- A robot's turret carries this part round with it. At each end of travel it must strike a fixed buffer and stop the turret.
- Datum: the mouth of a blind hole in the turret's underside, 181 mm from the turning axis. The hole is 18 H7 and 39 mm deep, and opens downward. The boss round it is ductile iron, about 28 mm across.
- The buffer is a ring 40 mm across on a steel post, centred 188 mm from the axis. It spans 3 to 14 mm below the mouth.
- Fixed metal begins 14 mm below the mouth.
- Load: 5.7 kN sideways in a slow overrun, from either side. In a crash it should hold 100 kN before it shears.
- It must come out from below after a crash.
- Coolant splash; 1,000 a year.

A plain pin does the job: 50 mm long, 38 mm of it in the hole and 12 mm out. That covers 9 mm of the buffer's height and stays 2 mm clear of the metal beneath.

In a slow overrun the force acts about 7.5 mm below the mouth. That gives 43 N m and 75 MPa in an 18 mm section. The crash load decides the steel. In quenched and tempered 42CrMo4, the 218 mm² left round the bore of its thread × about 500 MPa gives 109 kN in shear. It bends before that: 100 kN at 7.5 mm is 750 N m, or 1,310 MPa in a steel that yields at about 750 MPa. As it bends, the contact moves up to the top edge of the post, about 4 mm below the mouth. That leaves 400 N m, and the full section bears 730 N m at yield. So at 100 kN the pin is bent but whole, and it is renewed.

The pin is turned from treated bar and ground to 18.03 mm, so it presses into the H7 hole and needs no other fastening. The hole is blind, so a used pin can't be driven out. An M8 thread in its lower end, 6 mm deep, takes the screw of a puller. The thread's drilled hole ends 0.8 mm short of the mouth, which leaves the section at the mouth solid. Both ends have a 1 mm chamfer. The 12 mm that stands out is painted, as this steel rusts under coolant, and the thread is filled with grease.

An M6 thread would be too small to draw a tight pin. At 0.03 mm of press the boss grips it with about 87 MPa, and with a friction of 0.12 it takes some 22 kN to move; an M6 screw of class 12.9 bears 19.5 kN. An M8 screw of that class bears 35 kN, and at 22 kN the 6 mm of thread carries about 250 MPa in shear, which both steels bear. The puller needs a screw of class 12.9, as an M8 of class 8.8 bears only 21 kN.

The part in FreeCAD (millimetres):

```python
"""Stop dog. z = 0 is the mouth of its hole, and z runs downward, out of the turret."""

import math

import FreeCAD as App
import Part
from FreeCAD import Vector

PITCH = {3: 0.5, 4: 0.7, 5: 0.8, 6: 1, 8: 1.25, 10: 1.5, 12: 1.75}
DOG_DIAMETER = 18
DOG_OUT = 12
DOG_IN, DOG_PRESS = 38, 0.03


def tap_drill(d, depth):
    """Diameter and depth of the hole that is drilled for a thread."""
    pitch = PITCH[d]
    return round(d - pitch + 0.001, 1), depth + 2.5 * pitch


def drill_point(d):
    return d / 2 / math.tan(math.radians(59))


def rod(d, z0, z1):
    return Part.makeCylinder(d / 2, abs(z1 - z0), Vector(0, 0, min(z0, z1)))


def tapped_hole(d, top, depth):
    drill, drill_depth = tap_drill(d, depth)
    floor = top - drill_depth
    point = drill_point(drill)
    tip = Part.makeCone(0, drill / 2, point, Vector(0, 0, floor - point))
    return [rod(d, top - depth, top), rod(drill, floor, top), tip]


def dog_shape():
    shape = rod(DOG_DIAMETER + DOG_PRESS, -DOG_IN, DOG_OUT)
    return shape.makeChamfer(1, [e for e in shape.Edges if isinstance(e.Curve, Part.Circle)])


dog = dog_shape()
for tool in tapped_hole(8, DOG_OUT, 6):  # draw thread: an M6 screw bears less than it takes to move the pin
    dog = dog.cut(tool)

result = dog.removeSplitter()
Part.show(result)
```
